A laboratory instrument's keypad has twenty keys between a formed front panel and a circuit board. One part must provide all the keys and keep splashes off the board. Depths count from the panel's rear face; positions from the first key, x right, y up.

- Windows 17.6 × 11.6 mm: x = 0, 32, 64, 96, 128, 163; y = 0.
- Windows 13.6 × 12.1 mm: x = 196, 212, 228; y = −6.5, 8, 22.5, 37.
- Windows 14.6 × 10.6 mm: x = 259; y = −6.5, 37.
- The overlay's front face is 4 mm forward. These windows are in the overlay; behind them the panel has three openings: 182 × 13 mm about (81.5, 0), 47 × 57 mm about (212, 15.25) and 16 × 55.5 mm about (259, 15.25).
- The panel leans back 30° from the vertical.
- The board's face is 9.4 mm back; a switch 5 mm high stands behind each key.
- A display occupies the space above y = 14, up to x = 158.
- Keys must not rest on their switches.
- Fingers in gloves press them.
- 150 sets a year.

Twenty loose caps would need guides and leave gaps. One silicone pressing gives keys and seal together, and a plain two-part mould suits the volume.

A web 1.5 mm thick lies against the panel. The keys rise 5 mm from it, so they stand 1 mm proud of the overlay. They are 0.3 mm smaller than their windows on each side and taper by 1° so that they leave the mould.

Behind each key a 4 mm stud, 2.4 mm long, ends 3.9 mm behind the panel. The switch begins at 4.4 mm, which leaves half a millimetre of free travel. Nineteen legs of 5 mm diameter, 7.9 mm long, stand on the board and prop the web. The row of six keys weighs 0.066 g per millimetre; held only at x = 16 and 145, in silicone of 2.5 MPa, it would sag some 7 mm on the leaning panel, so that keys rested on their switches and the web left the panel. So a leg stands between each two keys of the row. Sag grows with the fourth power of the span: over 37 mm, the longest there, it is 7 × (37 / 129)⁴ = 0.05 mm. The web reaches out to one more leg at x = −16, without which the first key would hang from one side and sag some 0.8 mm.

The other legs stand round the number keys and the two keys beside them, and one stands among the number keys, where no panel backs the web. It sags some 0.1 mm there, well within the free travel. Between its legs the web gives under a finger, springs back by itself and returns the key. The board's designer is asked to keep the legs' feet, circles of 5 mm, free of parts.

The outline steps down on the left to stay below the display.

The part in CadQuery (millimetres):

```python
"""Key mat. z = 0 is the panel's rear face, with z forward; the first key stands at x = -319, y = 49.5."""

import cadquery as cq

SKIN = 3
KEYPAD_DEPTH = 5
CARRIER_D = 44
SOFT_KEYS = [(-319 + 32 * k, 49.5) for k in range(5)] + [(-156, 49.5)]
NUMBER_KEYS = [(-123 + 16 * i, 43 + 14.5 * j) for j in range(4) for i in range(3)]
SIDE_KEYS = [(-60, NUMBER_KEYS[0][1]), (-60, NUMBER_KEYS[-1][1])]
KEYS = [(SOFT_KEYS, 17, 11), (NUMBER_KEYS, 13, 11.5), (SIDE_KEYS, 14, 10)]  # places, width, height
OVERLAY_T = 1
KEY_PROUD = 1
KEY_WEB = 1.5
BOARD_T = 1.6
PANEL_POST = 25
PANEL_BOARD_D = CARRIER_D - PANEL_POST  # the panel board's underside
KEY_MAT = [(-338, 40), (-142, 40), (-142, 32), (-47, 32), (-47, 97), (-142, 97), (-142, 59), (-338, 59)]
KEY_LEGS = [(-335 + 32 * k, 49.5) for k in range(5)] + [(-174, 49.5)]  # beside each soft key, so that the web can't sag onto the switches
KEY_LEGS += [(x, y) for x in (-137, -75) for y in (42, 65, 88)] + [(-50, y) for y in (35, 55, 74, 94)]  # round the number and side keys
KEY_LEGS += [(-99, 35), (-99, 64.75), (-115, 94)]  # below, among and above the number keys
KEY_MAT_D = KEYPAD_DEPTH + SKIN  # its web lies against the front panel
KEY_ROOM, KEY_SWITCH_H = PANEL_BOARD_D - BOARD_T - KEY_MAT_D - KEY_WEB, 5.5  # the switches are 5 high: half a millimetre of free travel

mat = cq.Workplane("XY").polyline(KEY_MAT).close().extrude(-KEY_WEB)

for row, wide, high in KEYS:
    outlines = cq.Sketch().push(row).rect(wide, high).reset().vertices().fillet(2)
    keys = cq.Workplane("XY").placeSketch(outlines).extrude(SKIN + OVERLAY_T + KEY_PROUD, taper=1)
    mat = mat.union(keys)

# legs that stand on the board
legs = cq.Workplane("XY", origin=(0, 0, -KEY_WEB)).pushPoints(KEY_LEGS).circle(2.5).extrude(-KEY_ROOM)

# a stud under each key presses its switch
studs = (
    cq.Workplane("XY", origin=(0, 0, -KEY_WEB))
    .pushPoints([at for row, _, _ in KEYS for at in row])
    .circle(2)
    .extrude(KEY_SWITCH_H - KEY_ROOM)
)

result = mat.union(legs).union(studs)
```
